Between a quadcopter's battery and the flat deck under it, three of these pads keep the battery from sliding. The deck is 47 mm wide, and a pad must fit on it lying either across or lengthwise. Screw heads on the same deck stand 1.65 mm high and must not touch the battery. The battery weighs 1.5 kg, or 15 N at rest, and is strapped down. Its strap passes through two slots that lie across the deck, each 26 mm long and 5 mm wide, with 49 mm of deck between them. One pad lies lengthwise between the slots and must leave both open; the other two lie across the deck. The pad has to stay on the deck when the battery is changed, in rain and in vibration. Plan for 6,000 a year.

Grip and height are all that this pad has to give, so it is cut on a steel-rule die from bought EPDM sheet. The sheet comes with fine studs on top and adhesive film below, and needs no further work.

It is 2.5 mm high, which holds the battery 0.85 mm above the screw heads. At 45.5 mm long it fits across the 47 mm deck with 0.75 mm to spare at each side; its width is 26.5 mm. Lengthwise it fits between the strap slots with 1.75 mm to spare at each end, but only when centred. So it is stuck on midway between them, with the same gap to both. The frame's layout sets that pad 5.5 mm too far forward, where it covers 3.75 mm of one 5 mm slot and blocks the strap; the layout's designer is asked to move it back by 5.5 mm. The pad's size stays. The model below shows the pad alone. At rest each pad carries about 5 N, so squashing is slight until the strap is pulled tight. Corners of 3 mm radius are less likely to peel than sharp ones. The studs are 0.15 mm high and belong to the sheet. Their grip on a wet battery is to be tested.

The part in CadQuery (millimetres):

```python
"""Battery pad. Cut from self-adhesive rubber sheet, with a field of fine studs that grips the battery."""

from math import sqrt
import cadquery as cq

PAD_T = 2.5
PAD_L, PAD_W, PAD_R = 45.5, 26.5, 3  # the lengthwise pad is stuck midway between the strap slots, which are 49 apart
STUD_PITCH, STUD_BASE, STUD_H, STUD_DRAFT, PAD_RIM = 1.4, 1.1, 0.15, 45, 0.2

step = STUD_PITCH / sqrt(2)
reach = PAD_RIM + STUD_BASE / sqrt(2)
columns, rows = int((PAD_L / 2 - reach) / step), int((PAD_W / 2 - reach) / step)
studs = [
    (i * step, j * step, PAD_T - STUD_H)
    for i in range(-columns, columns + 1)
    for j in range(-rows, rows + 1)
    if (i + j) % 2 and abs(i) + abs(j) < columns + rows - 1
]
stud = cq.Workplane("XY").polygon(4, STUD_BASE * sqrt(2)).extrude(STUD_H, taper=STUD_DRAFT)
pad = (
    cq.Workplane("XY")
    .rect(PAD_L, PAD_W)
    .extrude(PAD_T - STUD_H)
    .edges("|Z")
    .fillet(PAD_R)
    .pushPoints(studs)
    .eachpoint(stud.val(), combine=True)
)

result = pad
```
